The drive unit of a pallet truck floats up and down on two U-shaped links, one above the other. Each link has two of these arms, joined by a tube.
- Pivots 160 mm apart: one on the truck's frame, one on the drive unit.
- Both turn on screws with a 20 mm shoulder, in flanged bushes: 23 mm outside, 16.5 mm long including a 1.5 mm flange 30 mm across, pressed in from the inner side.
- Between the plate the screw is fixed to and the screw's head there are 25 mm. Shims and the bush's flange take 4.3 mm of that.
- The joining tube, 28.6 mm in diameter, meets the arm's inner face 39 mm from the frame pivot.
- Travel 12 mm each way.
- Under the drive's peak torque an arm in the lower link carries 4.3 kN along its length, in either direction.
- The drive wheel carries up to 3.0 kN and steers 90 degrees each way. Turned across, at a grip of 0.6 it pushes 1.8 kN sideways at the floor, 445 mm below the middle between the links. The links are 160 mm apart in height, and the two arms of a link 224 mm apart between their middles. One arm of each link takes the side push.
- 800 a year.

A straight strip with round ends carries both the load along the arm and the bending from the side. It is laser cut from 15.88 mm S355, thick enough to hold all 15 mm of the bush behind its flange and thin enough to leave 4.8 mm under the screw's head.

The ends have an 18 mm radius, which leaves 6.5 mm of steel round the 23 mm seat. The net section there is 13 × 15.88 = 206 mm², so 4.3 kN gives 21 MPa. In the bush the same load gives 4,300 / (20 × 16.5) = 13 MPa.

The hardest case is the wheel turned across, which bends the arm at the tube, 121 mm from the drive unit's pivot. The side push tilts the unit with 1,800 × 445 = 801,000 N mm. By their stiffness, the twist of the two tubes takes about two thirds of that, which puts 534,000 / (2 × 224) = 1,190 N up or down on an arm. The last third adds to the lower link's half of the push: 900 + 267,000 / 160 = 2,570 N sideways. The section moduli are 15.88 × 36² / 6 = 3,430 mm³ upright and 36 × 15.88² / 6 = 1,513 mm³ sideways, so the arm sees 1,190 × 121 / 3,430 + 2,570 × 121 / 1,513 = 248 MPa. S355 yields at 355 MPa, 1.4 times as much, so the strip must not be made thinner.

Both seats are pilot drilled, then finished by drilling and reaming through both arms once the tube is welded in. Seats finished before welding would be pulled out of line, and the link would bind. Lead-ins of 0.5 mm start the bushes straight. The arm is symmetrical, so one part serves left, right, top and bottom.

The model, in OpenSCAD:

```openscad
// Guide arm.

$fn = 96;

HEAVY = 15.88;
LEAD_IN = 0.5;  // chamfer at both mouths of a reamed or bored hole
GUIDE_Y = [132, 292];
GUIDE_BUSH = [20, 23, 16.5, 30, 1.5];
eps = 0.01;

length = GUIDE_Y[1] - GUIDE_Y[0];
bush = GUIDE_BUSH;

// The outline stretched round circles [u, v, radius].
module lobed(circles) {
    hull()
        for (c = circles)
            translate([c[0], c[1]]) circle(r = c[2]);
}

// A reamed or bored hole along z, with a lead-in at each mouth.
module bore(diameter, depth) {
    radius = diameter / 2;
    high = depth / 2;
    rotate_extrude()
        polygon([
            [0, -high - eps],
            [radius + LEAD_IN + eps, -high - eps],
            [radius, -high + LEAD_IN],
            [radius, high - LEAD_IN],
            [radius + LEAD_IN + eps, high + eps],
            [0, high + eps]
        ]);
}

// Drawn flat, then stood up with its length along y and its thickness across x.
rotate([90, 0, 90])
    difference() {
        linear_extrude(height = HEAVY, center = true)
            lobed([[0, 0, 18], [length, 0, 18]]);
        for (u = [0, length])
            translate([u, 0, 0]) bore(bush[1], HEAVY);
    }
```
